Where a handwheel shaft leaves a cabinet, a housing on the outside of the 1.5 mm steel wall holds its bearing. The datum is the wall's outer face on the shaft's axis. The wall has a 20 mm hole there and three M3 nuts on a 15 mm radius, at 90, 210 and 330 degrees. The bearing is a spherical plain one: inner ring 10 mm wide, starting at the wall; outer ring 22 mm across and 7 wide, centred on it. The shaft thickens to 14 mm from 11 mm outwards. A polymer washer, 20 mm across and 1.5 thick, must lie with its outer face at 14, where a spring presses on it with 70 N while the shaft pulls the bearing outwards as hard. A hand on the wheel adds about 75 N sideways. Shaft, bearing and housing come off together, 60 sets a year.

The spring pushes in while the bearing pulls out, so both forces should close inside this one part and spare the thin wall. A turned 6061 disc, 40 mm across and 14 thick, does that.

- The bearing enters from the wall side into a light press seat, 8.5 mm deep, and its outer ring is drawn against the shoulder there.
- An 18 mm relief to 10.5 mm depth keeps the inner ring free to turn and lean.
- The through hole is 15 mm, to clear the 14 mm shaft.
- A recess in the outer face, 20.4 mm wide and 1.5 deep, centres the washer flush.
- Three M3 screws sit in 5 mm deep counterbores, so the wheel runs clear of them. At 40 mm diameter a 2 mm rim remains outside each, below the edge's chamfer.

The outer edge is chamfered and the part anodised; the screw holes are drilled on the mill.

The model, in CadQuery:

```python
"""Wall boss."""

import math
import cadquery as cq

EDGE = 0.8  # chamfer of the outer edge
LEAD_IN = 0.5
CLEAR = {3: 3.4, 4: 4.5, 5: 5.5, 6: 6.6, 8: 9.0}  # ISO 273
SEAT_PLAY = 0.2
GE12 = (12, 14.9, 22, 10)
GE12_OUTER = 7
BEARING_GRIP = 0.01
BOSS_D = 40
BOSS_L = 14
BOSS_HOLE = 15
BOSS_CBORE = (6, 5)
BOSS_SEAT, BOSS_RELIEF = (GE12[2] - 2 * BEARING_GRIP, (GE12[3] + GE12_OUTER) / 2), (18, GE12[3] + 0.5)  # N7; the drag spring draws the bearing against its shoulder
BOSS_SCREWS = [(15 * math.cos(math.radians(a)), 15 * math.sin(math.radians(a))) for a in (90, 210, 330)]
DRAG_WASHER = (14.25, 20, 1.5)
BOSS_RECESS = (DRAG_WASHER[1] + 2 * SEAT_PLAY, DRAG_WASHER[2])

result = (
    cq.Workplane("XY")
    .circle(BOSS_D / 2)
    .extrude(BOSS_L)
    .faces(">Z")
    .edges()
    .chamfer(EDGE)
    .faces("<Z")
    .workplane()
    .hole(*BOSS_SEAT)
    .faces("<Z")
    .edges(cq.selectors.RadiusNthSelector(0))
    .chamfer(LEAD_IN)
    .faces("<Z")
    .workplane()
    .hole(*BOSS_RELIEF)
    .faces("<Z")
    .workplane()
    .hole(BOSS_HOLE)
    .faces(">Z")
    .workplane()
    .hole(*BOSS_RECESS)
    .faces(">Z")
    .workplane()
    .pushPoints(BOSS_SCREWS)
    .cboreHole(CLEAR[3], *BOSS_CBORE)
)
```
